In a surgical knife's grip this part joins the thumb slide to the needle's live wire. Datum: the axis of the current plug; z to the rear.
- It slides 8 mm rearward from its front position, in a 16 mm plastic bore with free room from z = -17 to 116.
- The wire ends in a 1.5 mm rod on the bore's axis, reaching z = 3. The plug has an M5 insulating shank, comes in from above, and must clamp the rod with its tip.
- The slide's key is 8 mm wide with round ends, centred at z = 0 and 35. Its flat underside lies 7.3 mm above the axis, and an M3 nylon screw holds it at z = 35.
- The grip's slot for the key ends at z = 47.
- The slide should stay where the thumb leaves it: about 4 N of drag.
- No live metal may be touched. 25 a year.

It must insulate, slide and hold threads, so I turn it from acetal bar, 15.8 mm across and 69 mm long.

A 1.6 mm blind bore takes the live rod and ends 4 mm past the plug's axis, about 29 mm short of the M3 hole. The M5 hole crosses it, so the plug's tip presses the rod against the bore. At least 6.5 mm of acetal lies between the bore and the outside, and 4.4 mm under the plug's hole.

A flat seat is milled 7.3 mm above the axis. On this diameter it comes out 6 mm wide, so the 8 mm key beds on it and overhangs both sides. The M3 hole goes right through.

Drag comes from a 14 x 1 mm O-ring in a groove with a 14.2 mm floor. In the 16 mm bore it is squeezed by 10%; the 4 N is to be tested. The groove sits at z = 50.5, so even in the front position the ring stays behind the slot's end and isn't cut by it.

The model, in CadQuery:

```python
"""Shuttle. Insulates the end rod of the needle's wire, which the plug's tip clamps in its bore. Its O-ring drags with 4 N.
The plug's axis, the brief's z = 0, lies at z = 293 here; y is up."""

import cadquery as cq

THREAD = {1.6: 0.35, 2: 0.4, 3: 0.5, 4: 0.7, 5: 0.8, 14: 1}
EDGE = 0.5
GRIP_D = 24
GRIP_BORE = 16
PLUG_Z = 293
BUTTON_Z = 328
SHUTTLE_Z = (278, 347)
SHUTTLE_FLAT = 7.3
SHUTTLE_RING_Z = 343.5
KEY_W = 8
END_ROD = 1.5


def seal_groove(d, floor, y, width):
    return [(d / 2, y - width / 2), (floor / 2, y - width / 2), (floor / 2, y + width / 2), (d / 2, y + width / 2)]


(front, rear), bore, d = SHUTTLE_Z, END_ROD + 0.1, GRIP_BORE - 0.2

body = (
    cq.Workplane("XZ")
    .polyline([
        (0, PLUG_Z + 4),
        (bore / 2, PLUG_Z + 4),
        (bore / 2, front),
        (d / 2 - EDGE, front),
        (d / 2, front + EDGE),
        *seal_groove(d, GRIP_BORE - 1.8, SHUTTLE_RING_Z, 1.3),
        (d / 2, rear - EDGE),
        (d / 2 - EDGE, rear),
        (0, rear),
    ])
    .close()
    .revolve(360, (0, 0), (0, 1))
)

flat = (
    cq.Workplane("XZ", origin=(0, SHUTTLE_FLAT, (PLUG_Z + BUTTON_Z) / 2))
    .slot2D(BUTTON_Z - PLUG_Z + KEY_W + 2, KEY_W + 2, 90)
    .extrude(-1)
)
screw_clearance = cq.Workplane("XZ", origin=(0, GRIP_D, PLUG_Z)).circle(5 / 2).extrude(GRIP_D + 1)
screw_thread = cq.Workplane("XZ", origin=(0, 0, PLUG_Z)).circle((5 - THREAD[5]) / 2).extrude(3.5)
button_hole = cq.Workplane("XZ", origin=(0, 0, BUTTON_Z)).circle(3 / 2).extrude(GRIP_D, both=True)

result = body.cut(flat).cut(screw_clearance).cut(screw_thread).cut(button_hole)
```
